Four uprights carry the top half of a delivery robot. They stand on a 4 mm steel deck and hold up the compartment's shelf, 384 mm above the deck's top face. M6 × 16 screws come through both plates into the posts' ends.

On the way up they also carry two electronics shelves. Each shelf lies between the posts and has M5 nuts in its flanges, at heights 108 and 238 above the deck. The screws come in from the outside, are 25 mm long, and need to pass through the post and fill the nut. These heights should come out right without measuring at assembly. Cables are tied to the posts at several places.

With 10 kg of load and a 50 N push at the robot's top, one post sees up to 350 N along its length and 2.4 N m of bending. Dry, indoors. 12,000 a year.

Sawn 20 × 20 mm aluminium profile does this with the least work. Its 6 mm slots give cable ties a hold, and its 5 mm core bore is the right size to tap M6.

The post is cut to 384 mm and tapped 15 mm deep at both ends. An M6 × 16 screw through the 4 mm deck engages 12 mm, twice its diameter.

Two 5.5 mm holes go straight across at 108 and 238 mm. Nuts in the slots would need no drilling, but someone would then have to set each shelf's height. Drilled in a jig, the holes set it. A 25 mm screw has 5 mm left beyond the 20 mm post for flange and nut.

The stress is small even across a hole: 350 N / 159 mm² is 2.2 MPa, and 2,400 / 734 adds 3.3 MPa in bending. Screw sizes and handling decide the section, not strength.

The part in build123d (millimetres):

```python
"""Lower post."""

from build123d import *

CLEAR = {3: 3.4, 4: 4.5, 5: 5.5, 6: 6.6}  # ISO 273 medium
END_TAP = (15, 20)
DECK_Z = 220
DECK_T = 4
DECK_TOP = DECK_Z + DECK_T
POST, POST_SLOT, POST_LIP, POST_CORE, POST_BORE = 20, 6, 1.8, 8.2, 5  # 20 series profile
TRAY_ZS = (348, 478)
TRAY_SCREW_DROP = 16
SHELF_Z = 608
UP = (Align.CENTER, Align.CENTER, Align.MIN)
DOWN = (Align.CENTER, Align.CENTER, Align.MAX)


def pegs(plane, points, d, length, mode=Mode.ADD):
    """Cylinders that stand on a plane, or hang under it if the length is negative."""
    with Locations(plane):
        with Locations(*points):
            Cylinder(d / 2, abs(length), align=UP if length > 0 else DOWN, mode=mode)


def holes(plane, points, d, depth):
    pegs(plane, points, d, depth, Mode.SUBTRACT)


UNDERSIDE = Plane.XY.rotated((0, 180, 0))


def post_outline():
    half, lip, core = POST / 2, POST / 2 - POST_LIP, POST_CORE / 2
    flank = [(core, 2.8), (lip - 1.4, 5.5), (lip, 5.5), (lip, POST_SLOT / 2), (half, POST_SLOT / 2), (half, half - 0.8)]
    side = [(x, -y) for x, y in flank[::-1]] + flank
    return [(x * c - y * s, x * s + y * c) for c, s in ((1, 0), (0, 1), (-1, 0), (0, -1)) for x, y in side]


def post(length):
    with BuildPart() as profile:
        with BuildSketch():
            Polygon(*post_outline(), align=None)
            Circle(POST_BORE / 2, mode=Mode.SUBTRACT)
        extrude(amount=length)
        for end in (UNDERSIDE, Plane.XY.offset(length)):
            holes(end, [(0, 0)], 6, -END_TAP[0])
    return profile.part


POST_HOLE_ZS = [z - TRAY_SCREW_DROP - DECK_TOP for z in TRAY_ZS]

with BuildPart() as upright:
    add(post(SHELF_Z - DECK_TOP))
    holes(Plane.YZ.offset(-POST / 2), [(0, z) for z in POST_HOLE_ZS], CLEAR[5], POST)  # they set the board shelves' heights

result = upright.part
```
